This piece presses a thin-walled steel cup onto a gear reducer's output flange, centres the one on the other, and closes the flange's bore against grease.

Datum: the inner face of the cup's boss.

- Cup boss: 2.4 mm thick, 23 mm across, 11 mm bore. Outside it is a 0.25 mm diaphragm that flexes and mustn't be touched.
- Output flange, beyond the boss: 11 H7 bore, and six M4 threads on a 17 mm circle.
- Three 2.5 mm spring pins on a 15.2 mm circle, midway between screws, are driven in after this piece is in place. They end 2.6 mm above the datum.
- M4 cap screws, heads 7 mm across and 4 mm high, pull 7.8 kN each.
- A rotating hub ends 8.5 mm above the datum.
- Seal available: 9 x 1 mm O-ring.
- 3,000 a year.

Six screws at 7.8 kN put 47 kN on this plate, and friction under the boss carries the torque, so the plate itself only clamps. C45 is strong enough: each head presses with about 7,800 / 23 = 340 MPa.

It is turned from bar in one piece with its spigot, then drilled. The spigot is 6 mm long and 0.01 mm under the 11 mm bore, so it passes through the boss and 3.6 mm into the flange. Its O-ring groove lies wholly inside the flange's bore.

The disc is 24.5 mm across to carry the screw heads, which reach 24 mm. Its underside is rounded by 0.8 mm, so the flat ends at 22.9 mm, just inside the boss, and the diaphragm stays free.

At 3 mm thick, with 4 mm heads, it leaves 1.5 mm to the hub. The pins pass through 2.8 mm guide holes and end 0.4 mm below the top, where neighbouring screw heads overlap them.

The model, in FreeCAD:

```python
"""Clamp plate. Clamps the cup's boss, centres it on the output flange and seals the bore; its rim is rounded toward the diaphragm."""

import math

import FreeCAD as App
import Part
from FreeCAD import Vector

EDGE = 0.3  # chamfer on the disc's top edge and the spigot's end
O_GLAND = 0.8
O_GROOVE_W = 1.3
CENTRE_D = 11  # the output flange's H7 bore, which the spigot fits
CUP_PCD = 17
CUP_SCREWS = 6
PIN_PCD = 15.2
PINS = 3
PIN_GUIDE_D = 2.8
CUP_SCREW_TURN = 180 / CUP_SCREWS
PLATE_D, PLATE_T, PLATE_ROUND, PLATE_SPIGOT_L, PLATE_PLAY = 24.5, 3, 0.8, 6, 0.01
PLATE_HOLE_D = 4.3  # ISO 273 fine
PLATE_GROOVE_D, PLATE_GROOVE_AT = CENTRE_D - 2 * O_GLAND, 3.3


def polar_holes(diameter, pcd, count, turn=0):
    holes = []
    for i in range(count):
        a = math.radians(turn + i * 360 / count)
        base = Vector(pcd / 2 * math.cos(a), pcd / 2 * math.sin(a), -1)
        holes.append(Part.makeCylinder(diameter / 2, PLATE_T + 2, base))
    return holes


rim, spigot = PLATE_D / 2, (CENTRE_D - PLATE_PLAY) / 2
o_root, o_near, o_far = PLATE_GROOVE_D / 2, -PLATE_GROOVE_AT, -PLATE_GROOVE_AT - O_GROOVE_W

points = [Vector(x, 0, z) for x, z in (
    (rim, PLATE_ROUND), (rim, PLATE_T - EDGE), (rim - EDGE, PLATE_T), (0, PLATE_T),
    (0, -PLATE_SPIGOT_L), (spigot - EDGE, -PLATE_SPIGOT_L), (spigot, -PLATE_SPIGOT_L + EDGE),
    (spigot, o_far), (o_root, o_far), (o_root, o_near), (spigot, o_near),
    (spigot, 0), (rim - PLATE_ROUND, 0))]
bend = PLATE_ROUND * (1 - math.sqrt(0.5))
rounding = Part.Arc(points[-1], Vector(rim - bend, 0, bend), points[0]).toShape()
section = Part.Face(Part.Wire(Part.makePolygon(points).Edges + [rounding]))

plate = section.revolve(Vector(0, 0, 0), Vector(0, 0, 1), 360)
plate = plate.cut(polar_holes(PLATE_HOLE_D, CUP_PCD, CUP_SCREWS, CUP_SCREW_TURN)
                  + polar_holes(PIN_GUIDE_D, PIN_PCD, PINS))

result = plate
Part.show(result)
```
